A wing screw pulls this part backward, and with it two padded jaws that press a pair of glass vessels into their heaters. Positions are from the screw's axis and from the plane of the jaws' backs.

- Screw: M8, passes through freely; its wing pushes on the front. A 16 mm stop tube sits round it at the rear
- Jaws, in front: flat backs from 23 to 39 mm on each side. Each takes two M4 x 12 screws from behind, 32 mm out and 8 mm above and below the axis, into threads 7 mm deep
- Two 5 mm guide pins, 12 mm to each side and 9 mm below, held fast and square, pointing backward
- Load: 125 N forward from each jaw; with the glass's sideways push, it bends the middle as if it acted 62 mm out
- Vessels: up to 97 mm in diameter, axes 85 mm to each side and 23 mm behind the plane; no contact
- Wiped with 70% ethanol
- Yearly need: 300

Everything here meets a flat face, so a plate is enough: 76 x 31 x 6 mm, laser cut from 304. The small holes are drilled afterwards, and those for the pins are reamed to 4.97 mm so that 5 mm pins press in and stay.

The load bends the plate across the middle, where the 8.5 mm screw hole leaves 22.5 mm of width. There 125 N x 62 mm / (22.5 x 6²/6) gives 57 MPa. A 3 mm plate would see four times that, about 230 MPa, and 304 yields near 210. Six millimetres also leave 6 mm of each M4 x 12 screw in the jaw, within its 7 mm thread.

The length is a compromise between jaw and glass. Ending 38 mm out, the plate backs 15 of the 16 mm of each jaw's flat, and its rear corner still clears the largest vessel by 1.5 mm.

CAD program (CadQuery, mm):

```python
"""Yoke, lying on its back: Z points forward from the plane of the jaws' backs, and Y points up."""

import cadquery as cq

M4 = 4.5
JAW_SCREW_X = 32
JAW_SCREW_Z = 8
YOKE = (76, 31, 6)
YOKE_HOLE = 8.5
GUIDES = [(-12, -9), (12, -9)]
GUIDE_D = 5
JAW_SCREWS = [(x, z) for x in (-JAW_SCREW_X, JAW_SCREW_X) for z in (-JAW_SCREW_Z, JAW_SCREW_Z)]

yoke = (
    cq.Workplane("XY")
    .box(*YOKE, centered=(True, True, False))
    .translate((0, 0, -YOKE[2]))
    .edges("|Z")
    .fillet(2)
)
yoke = (
    yoke.cut(cq.Workplane("XY").circle(YOKE_HOLE / 2).extrude(-YOKE[2]))
    .cut(cq.Workplane("XY").pushPoints(GUIDES).circle((GUIDE_D - 0.03) / 2).extrude(-YOKE[2]))
    .cut(cq.Workplane("XY").pushPoints(JAW_SCREWS).circle(M4 / 2).extrude(-YOKE[2]))
)

result = yoke
```
